The right cutter of a four-side moulder is set sideways by a hand screw whose 32 mm collar turns in a recess, level with the front of a steel end plate; this cap closes the recess and keeps the collar in against the 500 N kick of a knot. The screw's 20 mm shaft passes out through it and carries a 54 mm dial, 46 mm ahead of the plate, that has to be read against a fixed mark. A locking strap, 22 mm wide and 12 mm thick, lies on the plate from the shaft to a lever 50 mm away, 62° below the horizontal to the right, and must stay free to move; a neighbouring 64 mm cap stands 76 mm to the right, and 360 are made a year.

The strap and the cap both need the place in front of the collar, so the strap runs in a groove in the cap's back. The groove is 22.5 mm wide and 12.5 mm deep, half a millimetre over the strap each way, and open at the rim toward the lever.

The cap is a C45 disc, 64 × 20 mm, turned off the bar; the groove is then milled. At 20 mm thick, 7.5 mm of metal is left over the strap. The groove takes away part of the face that holds the collar, but about 278 mm² remains, and 500 N on that is 1.8 MPa.

Two M5 screws sit 24 mm either side of the shaft on the horizontal line, which leaves about 7 mm between the nearer hole and the groove. The bore is 20 mm, for the shaft. At the top of the front face, a 5 mm engraved line runs from the rim in to the dial's radius of 27 mm, so the dial doesn't hide it. But the dial's scale is on its front, 60 mm ahead of the plate and so 40 mm ahead of the line: from 500 mm away, an eye 50 mm to one side reads it 4 mm out, which is about one of the dial's 40 divisions, or 0.1 mm at the cutter. With the dial there, the line can't be trusted to a division, so the dial's designer is asked to set the dial 25.5 mm back along the shaft, to 0.5 mm off the cap's face; the scale is then 14.5 mm ahead of the line, and the same eye is 1.5 mm out, a third of a division.

CAD program (OpenSCAD, mm):

```openscad
// Locking cap. The lock strap lies in a groove of its back.

$fn = 96;
eps = 0.01;

CLEARANCE = 5.5;
COUNTERBORE = 10;

COUNTER_BORE = 20;
THRUST_CAP_D = 64;
THRUST_CAP_T = 20;
THRUST_CAP_GRIP = 14;
THRUST_CAP_SCREWS = [-24, 24];
SCREW_LOCK_R = 50;  // from the hand screw's axis to the lever's
SCREW_LOCK_ANGLE = -62;
STRAP_W = 22;
STRAP_T = 12;
TICK_L = 5;
TICK_DEPTH = 0.3;

// A turned piece along z. Both ends are chamfered by lead, and those of its hole by mouth.
module stepped(d, t, hole, lead, mouth) {
    rotate_extrude()
        polygon([
            [hole / 2 + mouth, 0],
            [d / 2 - lead, 0],
            [d / 2, lead],
            [d / 2, t - lead],
            [d / 2 - lead, t],
            [hole / 2 + mouth, t],
            [hole / 2, t - mouth],
            [hole / 2, mouth]
        ]);
}

// A V-groove engraved inward from the rim of a face.
module tick(d, z, angle) {
    rotate([0, 0, angle])
        hull()
            for (r = [d / 2 - TICK_L, d / 2])
                translate([r, 0, z - TICK_DEPTH])
                    cylinder(h = TICK_DEPTH + eps, r1 = 0, r2 = TICK_DEPTH + eps);
}

module slot(width, length, angle, depth) {
    rotate([0, 0, angle])
        translate([0, 0, -eps])
            linear_extrude(depth + eps)
                hull() {
                    circle(d = width);
                    translate([length, 0]) circle(d = width);
                }
}

module thrust_cap() {
    difference() {
        stepped(THRUST_CAP_D, THRUST_CAP_T, hole = COUNTER_BORE, lead = 1, mouth = 0.5);

        for (x = THRUST_CAP_SCREWS)
            translate([x, 0, 0]) {
                translate([0, 0, -eps])
                    cylinder(h = THRUST_CAP_T + 2 * eps, d = CLEARANCE);
                translate([0, 0, THRUST_CAP_GRIP])
                    cylinder(h = THRUST_CAP_T - THRUST_CAP_GRIP + eps, d = COUNTERBORE);
            }

        tick(THRUST_CAP_D, THRUST_CAP_T, 90);  // the dial's index
    }
}

difference() {
    thrust_cap();
    slot(STRAP_W + 0.5, SCREW_LOCK_R, SCREW_LOCK_ANGLE, STRAP_T + 0.5);
}
```
